Carry one pedal of a climbing machine along its rail. Measured outward from the rail's centreline and up from the upper outer roller, M8 bolts hold flanged rollers at (22.2, 0), (22.2, -37) and (-22.2, 23), the pedal's pivot at (25, 30), and a 30 mm square upright at (-33, 54) and (-33, 100); the spacers on all six are 44 mm long. An M8 rope anchor sits at (-17, 70), and a 3 mm wire hook at (-29, -5). The pedal arm, 25 mm wide with its underside 7.5 mm below the pivot, must stay level under 1,450 N acting 73 mm outside the pivot. At the bottom a 4 mm landing plate under the part meets a stop 60 mm below the datum. Stay within 55 mm inward, where the other pedal's carriage passes. We need 60,000 a year.

Six spacers of one length suggest two parallel cheeks, 44 mm apart, with all six bolts held at both ends. I fold both from one 3 mm S355 plate as a U, wrapped round the rail with its web outside. At 60,000 a year a progressive die pays, and it punches all the holes in true position.

The web also keeps the pedal level. Its top edge is 22.5 mm up, right under the arm, 26.5 mm outside the pivot. The edge takes 1,450 x 73 / 26.5 = 4.0 kN on 25 x 3 mm: 53 MPa. A 5.5 mm hole below it holds a rubber buffer that softens the arm's landing.

The cheeks reach up to 112 mm for the upright's bolts and end 48 mm inward. Their lower edge is at -56, which leaves 4 mm for the landing plate. Bolt holes are 8.5 mm, the hook's is 6 mm. Corners are rounded, and the part is powder coated after welding.

The model, in CadQuery:

```python
"""Carriage.

x runs up from the upper outer roller, and z inward from the web's outer face, 53 mm outside the rail's centreline.
y = 0 is midway between the cheeks. The sideways places of rail, bolts, anchor and hook are given outward from the
machine's middle, which is 62 mm inward of the rail's centreline.
"""

import cadquery as cq

M8_HOLE = 8.5
M5_HOLE = 5.5
PLATE = 3  # stampings; the inside radius of a bend is one thickness
PLAY = 0.2
RAIL = (30, 20, 2)
RAIL_V = 62
RAIL_OUT = RAIL_V + RAIL[1] / 2
RAIL_IN = RAIL_V - RAIL[1] / 2
ROLLER_WAIST = 24
SPAN = 44  # between the cheeks of a carriage
ROLL = ROLLER_WAIST / 2 + PLAY
CARRIAGE_V = 115
CARRIAGE_LOW = -56
CARRIAGE_HIGH = 112
ROLLERS = [(RAIL_OUT + ROLL, -37), (RAIL_OUT + ROLL, 0), (RAIL_IN - ROLL, 23)]
SLIDER_V = 29
SLIDER_BOLTS = [(SLIDER_V, 54), (SLIDER_V, 100)]
PIVOT = (87, 30)
ARM = (25, 15)  # flat bar under the pedal
ANCHOR = (45, 70)
CORD_V, HOOK_EDGE, HOOK_HOLE, HOOK_HOLE_UP = 33, -13, 6, 8  # the cord hooks into the rear cheek
CARRIAGE_BOLTS = [*ROLLERS, PIVOT, *SLIDER_BOLTS]
LEDGE = PIVOT[1] - ARM[1] / 2  # the pedal arm rests on this edge
CARRIAGE_CHEEK = [(CARRIAGE_LOW, 6, 0), (CARRIAGE_LOW, 50, 10), (HOOK_EDGE, 72, 6), (HOOK_EDGE, 101, 8), (CARRIAGE_HIGH, 101, 10), (CARRIAGE_HIGH, 72, 10),
                  (44, 40, 6), (44, 18, 8), (LEDGE, 13, 7), (LEDGE, 6, 0)]
CARRIAGE_HOLES = [*[(w, CARRIAGE_V - v, M8_HOLE) for v, w in (*CARRIAGE_BOLTS, ANCHOR)], (HOOK_EDGE + HOOK_HOLE_UP, CARRIAGE_V - CORD_V, HOOK_HOLE)]
BUFFER_D = 22
BUFFER_W = LEDGE - BUFFER_D / 2 + 0.5  # cushions the arm before it meets the ledge


def rounded(corners):
    """A face through corners (x, y, radius)."""
    points = [c[:2] for c in corners]
    shape = cq.Sketch().polygon([*points, points[0]])
    for x, y, r in corners:
        if r:
            shape.vertices(cq.selectors.NearestToPointSelector((x, y, 0))).fillet(r).reset()
    return shape


inside = SPAN
t = PLATE
cheek = CARRIAGE_CHEEK
cheek_holes = CARRIAGE_HOLES
web_holes = [(BUFFER_W, 0, M5_HOLE)]

# web with its two bends
half = inside / 2
piece = (
    cq.Workplane("YZ", origin=(cheek[0][0], 0, 0))
    .moveTo(-half - t, 2 * t)
    .radiusArc((-half + t, 0), -2 * t)
    .lineTo(half - t, 0)
    .radiusArc((half + t, 2 * t), -2 * t)
    .lineTo(half, 2 * t)
    .radiusArc((half - t, t), t)
    .lineTo(-half + t, t)
    .radiusArc((-half, 2 * t), t)
    .close()
    .extrude(cheek[-1][0] - cheek[0][0])
)

# cheeks
profile = rounded(cheek)
for x, z, d in cheek_holes:
    profile.push([(x, z)]).circle(d / 2, mode="s").reset()
for y in (-half, half + t):
    piece = piece.union(cq.Workplane("XZ", origin=(0, y, 0)).placeSketch(profile).extrude(t))

for x, y, d in web_holes:
    piece = piece.cut(cq.Workplane("XY").moveTo(x, y).circle(d / 2).extrude(t))

result = piece
```
